Each roller of a feeder hangs on an arm that swings about its own drive shaft. One part must hold the arm outside and the shaft inside.

Distances are from the seat face in the aluminium housing, forward positive:
- Housing: 24 mm H7 hole, running back to -94.5 mm. The seat face is 40 mm across.
- Arm: a flanged bush of 25 mm bore, from +2.9 to +24.4 mm. It rocks by 18° and must come off without a press.
- Shaft: 17.96 mm, turning in two bought bushes, 18 x 20 x 20 mm, set as far apart as possible.
- Shims on the shaft at +27.6 and -102.9 mm limit the length.
- Load: 420 N across the axis at +74 mm.
- Dusty; 1,200 a year.

A tube does both jobs on one axis. It is turned from C45 between centres, 130.3 mm long, which nearly fills the room between the shims and spreads the bushes widely. One 20 mm bore runs right through and takes a bush at each end.

Outside, a 32 mm flange is pressed home on the housing, so the depth needs no measuring. Only the 29.5 mm behind it is a press seat, 24.04 mm across. The rest is 23.95 mm and slides in freely, so the press stroke is short and the long hole isn't scraped.

In front is the arm's journal, ground to 24.96 mm, with a circlip groove just beyond the bush: take off the circlip and the arm slides off. At the journal's root 420 N x 71.5 mm is 30 N m. On a section of 25 mm outside and 20 mm inside that is about 33 MPa. The worst place is just behind the flange, where the tube is only 24.04 mm across: 420 N x 74 mm is 31 N m, or about 44 MPa. C45 yields at over 300 MPa, so the tube is strong enough.

The part in CadQuery (millimetres):

```python
"""Pivot tube; z points forward, and the housing's seat face lies at z = 59.5."""

import cadquery as cq

RUN, PRESS = 0.04, 0.04  # off a running shaft, on a pressed one that is ground
LEAD_IN = 0.5

CIRCLIPS = {25: (23.9, 1.2, 29.9)}  # DIN 471: groove, thick, outside

PIVOT_FACE = 62
PIVOT_SEAT = 24
PIVOT_FLANGE, PIVOT_SHOULDER = 32, PIVOT_FACE - 2.5  # the pivot tube is pressed home on its flange
SHAFT = 18
CHANGE_Z = -74.5
SPROCKET_LENGTH = 15
CASE_HUB = PIVOT_FACE + 0.2
CASE_FLOOR = 87
SHIM = 1
REAR_SPROCKETS = [CHANGE_Z + SPROCKET_LENGTH, CHANGE_Z]  # the rear faces of the inner and outer row
TUBE_END = REAR_SPROCKETS[0] + SPROCKET_LENGTH + SHIM + 0.2
TUBE_BUSH, CASE_BUSH, CASE_BUSH_FLANGE = (SHAFT, 20, 20), (25, 28, 21.5), (35, 1.5)
CASE_SEAT = CASE_HUB + 0.2 + CASE_BUSH[2] - CASE_BUSH_FLANGE[1]
PIVOT_CLIP, PIVOT_JOURNAL = CASE_SEAT + CASE_BUSH_FLANGE[1] + 0.1, CASE_BUSH[0]

relief, seat, journal = PIVOT_SEAT - 0.05, PIVOT_SEAT + PRESS, PIVOT_JOURNAL - RUN
groove, clip_top = CIRCLIPS[PIVOT_JOURNAL][0], PIVOT_CLIP + CIRCLIPS[PIVOT_JOURNAL][1] + 0.1
bore = TUBE_BUSH[1]

# (diameter, z)
PIVOT_TUBE = [
    (relief - 2 * LEAD_IN, TUBE_END),
    (relief, TUBE_END + LEAD_IN),
    (relief, 30),
    (seat, 30 + (seat - relief) / 2),
    (seat, PIVOT_SHOULDER),
    (PIVOT_FLANGE - 2 * LEAD_IN, PIVOT_SHOULDER),
    (PIVOT_FLANGE, PIVOT_SHOULDER + LEAD_IN),
    (PIVOT_FLANGE, PIVOT_FACE - LEAD_IN),
    (PIVOT_FLANGE - 2 * LEAD_IN, PIVOT_FACE),
    (journal, PIVOT_FACE),
    (journal, PIVOT_CLIP),
    (groove, PIVOT_CLIP),
    (groove, clip_top),
    (journal, clip_top),
    (journal, CASE_FLOOR - LEAD_IN),
    (journal - 2 * LEAD_IN, CASE_FLOOR),
]
PIVOT_TUBE_BORE = [
    (bore + 2 * LEAD_IN, TUBE_END),
    (bore, TUBE_END + LEAD_IN),
    (bore, CASE_FLOOR - LEAD_IN),
    (bore + 2 * LEAD_IN, CASE_FLOOR),
]

result = (
    cq.Workplane("XZ")
    .polyline([(d / 2, z) for d, z in PIVOT_TUBE + PIVOT_TUBE_BORE[::-1]])
    .close()
    .revolve(360, (0, 0, 0), (0, 1, 0))
)
```
